- Heater strips rise through openings in the steel floor of a DNA extraction machine. Wells get spilled, and the heaters' leads lie just below. This part closes the gaps round four strips from beneath the floor.
- Datum: the centre of the four strips.
- Strips: 7.5 x 74 mm with square corners, at x ±4.5 and ±49.5. They move up and down over 2.5 mm.
- Floor openings: 9.5 x 76 mm at x ±49.5, and one of 18.5 x 76 mm in the middle. The underside round them is flat.
- Room: nuts under the floor begin 45.4 mm in front of and behind the centre.
- It mustn't hold the strips back; their springs give only about 10 N in all.
- Strips at 105 °C, 70% ethanol, UV from above.
- Quantity: 600 a year.

One flat rubber diaphragm serves all four strips. It is die cut from 0.25 mm silicone of 40 Shore A, which stands 105 °C, ethanol and UV. Being flat, it needs no mould.

- **Slots:** 7.3 x 73.8 mm, 0.2 mm smaller than the strips each way, so the rubber is stretched round them and grips till its glue has set. The corners are square like the strips'.
- **Middle web:** 1.7 mm wide between the two inner slots. The strips there stand 1.5 mm apart, so the web is lightly squeezed and closes the gap.
- **Outline:** 124 x 88 mm with 4 mm corners. That leaves a rim outside the floor's openings, 7.75 mm wide at the sides and 6 mm at front and rear, and stays 1.4 mm clear of the nuts.

Only the rim is bonded to the floor. Glued right up to the openings, a 0.5 mm EPDM sheet that merely grips the strips has just 1 mm of free rubber at their ends and along the outer sides of the outer two, 208 mm in all. The strips push the slots' edges 0.1 mm into that 1 mm, a squeeze of 10% or about 0.4 N/mm². Over 208 x 0.5 mm that makes some 40 N, and with a friction of 0.5 or more the seal drags on the strips with at least 20 N, twice what their springs give.

Four things keep this seal from doing so:

- **Sheet:** the silicone is half as thick as that EPDM and softer, so it follows the strips with little pull.
- **Rim:** glued only along its outermost 3 mm. That leaves 4 mm of free rubber at the strips' ends and 5.75 mm at the outer sides.
- **Slots:** their edges are bonded to the strips with silicone adhesive while the strips stand at the top of their travel. The sheet then only ever pulls them up, as their springs do. With a plate in, they stand 1 mm down and the 4 mm stretches by 3%, at about 0.05 N/mm². Round all four strips, over 360 x 0.25 mm and at a slope of 1 in 4, that adds only about 1 N. At the bottom, 2.5 mm down, the 4 mm stretches to 4.7 mm, or 18%, which silicone bears easily. Changing a strip then takes a new seal.
- **Gluing:** the rim is glued to the floor first, also with silicone adhesive, as little else sticks to silicone. Then a thin bead is run round each strip, 10 mm below its top, and the floor is lowered over the strips till the slots' edges sit in the beads. Put in from above afterwards, the glue could fill the 1 mm gap to the floor and tie the strips to it. Their springs hold the strips at the top meanwhile, and no plate goes in till the glue has cured.

CAD program (build123d, mm):

```python
"""Heater seal. A diaphragm, bonded to the strips at the top of their travel and under the deck along the outermost 3 mm of its rim."""

from build123d import *

def row(count, pitch, middle=0):
    return [middle + (k - (count - 1) / 2) * pitch for k in range(count)]


PITCH = 9
WELL_X = row(12, PITCH)
HEATED = [WELL_X[k] for k in (0, 5, 6, 11)]  # lysis and elution columns
HEATER_W = 7.5
HEATER_L = 74
SEAL_L, SEAL_W, SEAL_T, SEAL_R, SEAL_SLOT = 124, 88, 0.25, 4, (HEATER_W - 0.2, HEATER_L - 0.2)
CUT = Mode.SUBTRACT

with BuildPart() as seal:
    with BuildSketch():
        RectangleRounded(SEAL_L, SEAL_W, SEAL_R)
        with Locations(*[(x, 0) for x in HEATED]):
            Rectangle(*SEAL_SLOT, mode=CUT)
    extrude(amount=SEAL_T)

result = seal.part
```
